A gear at the back of a robot's elbow turns the forearm in front of it, and this shaft links the two. Zero is the face of the gear's cup; plus is forward.

The cup's boss has a Ø6 bore and six M3 holes on Ø12. A sealed bearing, 20 x 27 x 4, sits from 2 to 6. The forearm's hollow spindle has a hub from 62 to 74, whose bore may be Ø12 at most. Ten cables and tubes pass outside the bearing's Ø41 boss, which ends at 7, and then wind round the shaft as far as the hub, inside Ø25 from 40.5 on, so stay under Ø14 from 10 to the hub. The torque is 5 N m rated and 11 at peak, in both directions over ±185°. The joint with the hub must have no play at all. The shaft goes in from behind, and the hub's front can be reached with a key. It must come apart again for service. 600 a year.

No play, yet removable, points to a taper. The front end is turned 1:10, down to about Ø10, and stops 0.5 mm short of the hub's face, so that an M4 end screw can draw it tight. At 3 N m the screw pulls about 3.75 kN, which holds roughly 15 N m by friction, above the 11 N m peak. A 3 mm key only sets the angle.

In front of the bearing a cone brings the shaft down from Ø19 to Ø12 at 9.5. From there to the hub it is no thicker, to leave the cables their room. The peak puts about 40 MPa on it where it enters the hub, at Ø11.2, before the key seat's notch effect. That is easy for 42CrMo4. The slim shaft does twist, by about 0.1° at 5 N m, which I accept.

At the back, a Ø22 collar forms the bearing's shoulder and takes the cup's six M3 screws, with a short Ø6 pilot to centre the cup. The shaft is turned from both ends, drilled, milled for the key and blackened.

The model, in build123d:

```python
"""Forearm shaft. Takes the cup's torque to the spindle without play, on a taper that its end screw draws tight (3 N m); a DIN 6885 key clocks it.

z runs forward, and its zero lies 1 mm in front of the cup's face, which is at -1 here."""

import math
from types import SimpleNamespace as Sizes
from typing import NamedTuple
from build123d import *

PLAY = 0.02  # taken off every spigot
SEAT = 0.01  # play of a bearing ring that slides on, and interference of one that is pressed
PITCH = {2: 0.4, 2.5: 0.45, 3: 0.5, 4: 0.7, 5: 0.8, 6: 1, 12: 1, 30: 1}
POINT = 0.3  # length of a drill's point, in diameters
JOINT_X = -68
SIZE_11 = Sizes(ring_d=40, ring_pcd=35, ring_width=5, ring_count=6, cup_d=28, cup_length=14.5, boss_d=17.8, boss_bore=6, boss_pcd=12, boss_count=6, boss=2.7)
TWIST_CUP_Z = -1
SHAFT_D = 12
SHAFT_END_D = 10
SHAFT_COLLAR_D = 22
SHAFT_BEARING_Z = 1
SHAFT_KEY = (3, 10)
SHAFT_KEY_DEPTH = 1.8
SHAFT_TAPER, SHAFT_DRAW = 1 / 10, 0.5  # the taper opens from the front of the spindle's hub; the shaft ends short of that face, so that its screw draws it tight
SPIDER = 12
SPIGOT = 5
SUPPORT_BEARING = (20, 27, 4)


def polar(r, angle):
    return (r * math.cos(math.radians(angle)), r * math.sin(math.radians(angle)))


def circle(pcd, count, start=0):
    """Points evenly spaced on a pitch circle."""
    return [polar(pcd / 2, start + 360 * k / count) for k in range(count)]


def outline(points, plane=Plane.XY):
    """A closed sketch through (u, v) points; a third number rounds that corner."""
    face = Face(Wire.make_polygon([(*p[:2], 0) for p in points]))
    for u, v, radius in (p for p in points if len(p) > 2):
        face = face.fillet_2d(radius, [min(face.vertices(), key=lambda c: math.hypot(c.X - u, c.Y - v))])
    return face.moved(plane.location)


def half_section(points):
    """(radius, z) points, to be revolved about Z."""
    return outline(points, Plane.XZ)


def slot(length, width, centre=(0, 0)):
    with BuildSketch() as sketch:
        with Locations(centre):
            SlotCenterToCenter(length, width)
    return sketch.face()


def top(z, x=0):
    return Plane((x, 0, z), (1, 0, 0), (0, 0, 1))


def under(z):
    return Plane((0, 0, z), (1, 0, 0), (0, 0, -1))


class Holes(NamedTuple):
    """A line of a hole table. kind: drilled, tapped, reamed, sunk (90 degrees), milled or bored (both with a flat floor)."""

    kind: str
    d: float
    depth: float
    face: Plane  # where the holes enter; its z points out of the work
    at: list = [(0, 0)]
    through: bool = False
    lead: float = 0  # lead-in chamfer
    cored: float = 0  # diameter that is open already
    corner: float = 0  # radius between the wall and a flat floor

    @property
    def drill_d(self):
        return {"tapped": self.d - PITCH.get(self.d, 0), "reamed": round(self.d - (0.2 if self.d > 3 else 0.1), 1)}.get(self.kind, self.d)

    @property
    def drill_depth(self):
        return self.depth + {"tapped": 2 * PITCH.get(self.d, 0), "reamed": 0.7}.get(self.kind, 0)

    def section(self):
        r, core = self.d / 2, self.drill_d / 2
        if self.kind == "sunk":
            return half_section([(0, 0), (r, 0), (0, -r)])
        foot = (r, -self.depth, self.corner) if self.corner else (r, -self.depth)
        wall = [(r + self.lead, 0), (r, -self.lead), foot] if self.lead else [(r, 0), foot]
        if self.through or self.kind in ("milled", "bored"):
            return half_section([(0, 0), *wall, (0, -self.depth)])
        step = [(core, -self.depth), (core, -self.drill_depth)] if core < r else []
        return half_section([(0, 0), *wall, *step, (0, -self.drill_depth - POINT * self.drill_d)])

    def places(self, lift=0, turn=0):
        """Where the screws or pins of these holes stand, lifted off the face."""
        return [self.face.location * Location((*p, lift), turn) for p in self.at]


def drill(table):
    """Cuts a hole table into the part that is being built."""
    for row in table.values():
        cutter = Solid.revolve(row.section(), 360, Axis.Z)
        add([cutter.moved(place) for place in row.places()], mode=Mode.SUBTRACT)


UP = (0, 0, 1)


def lathe(section, table=None):
    with BuildPart() as piece:
        revolve(half_section(section))
        drill(table or {})
    return piece.part


SPINDLE_END = SPIGOT - JOINT_X
SPIDER_Z, SHAFT_END, SHAFT_FOOT = SPINDLE_END - SPIDER, SPINDLE_END - SHAFT_DRAW, TWIST_CUP_Z - 2
TAPER_FOOT = SPINDLE_END - (SHAFT_D - SHAFT_END_D) / SHAFT_TAPER
SHAFT_SEAT_R, SHAFT_PILOT_R, SHAFT_SEAT_END = (SUPPORT_BEARING[0] + SEAT) / 2, (SIZE_11.boss_bore - PLAY) / 2, SHAFT_BEARING_Z + SUPPORT_BEARING[2] + 0.5


def on_taper(z):
    """A (radius, z) point of the taper on which the shaft sits in the spindle."""
    return ((SHAFT_END_D + (SPINDLE_END - z) * SHAFT_TAPER) / 2, z)


SHAFT_SECTION = [(0, SHAFT_END), (SHAFT_END_D / 2 - 0.5, SHAFT_END), on_taper(SHAFT_END - 0.5), on_taper(TAPER_FOOT), (SHAFT_D / 2, SHAFT_SEAT_END + 3), (SHAFT_SEAT_R - 0.5, SHAFT_SEAT_END),
                 (SHAFT_SEAT_R, SHAFT_SEAT_END - 0.5), (SHAFT_SEAT_R, SHAFT_BEARING_Z), (SHAFT_COLLAR_D / 2, SHAFT_BEARING_Z), (SHAFT_COLLAR_D / 2, TWIST_CUP_Z + 0.3), (SHAFT_COLLAR_D / 2 - 0.3, TWIST_CUP_Z),
                 (SHAFT_PILOT_R, TWIST_CUP_Z), (SHAFT_PILOT_R, SHAFT_FOOT + 0.4), (SHAFT_PILOT_R - 0.4, SHAFT_FOOT), (0, SHAFT_FOOT)]
SHAFT_HOLES = {"cup": Holes("tapped", 3, 6, under(TWIST_CUP_Z), circle(SIZE_11.boss_pcd, SIZE_11.boss_count)), "end": Holes("tapped", 4, 8, top(SHAFT_END))}
KEY_SEAT = Plane((SHAFT_END_D / 2 - SHAFT_KEY_DEPTH, 0, (SPIDER_Z + SHAFT_END) / 2), UP, (1, 0, 0))


def key_outline(plane=Plane.XY):
    return slot(SHAFT_KEY[1] - SHAFT_KEY[0], SHAFT_KEY[0]).moved(plane.location)


with BuildPart() as shaft:
    add(lathe(SHAFT_SECTION, SHAFT_HOLES))
    extrude(key_outline(KEY_SEAT), SHAFT_KEY[0], (1, 0, 0), mode=Mode.SUBTRACT)

result = shaft.part
```
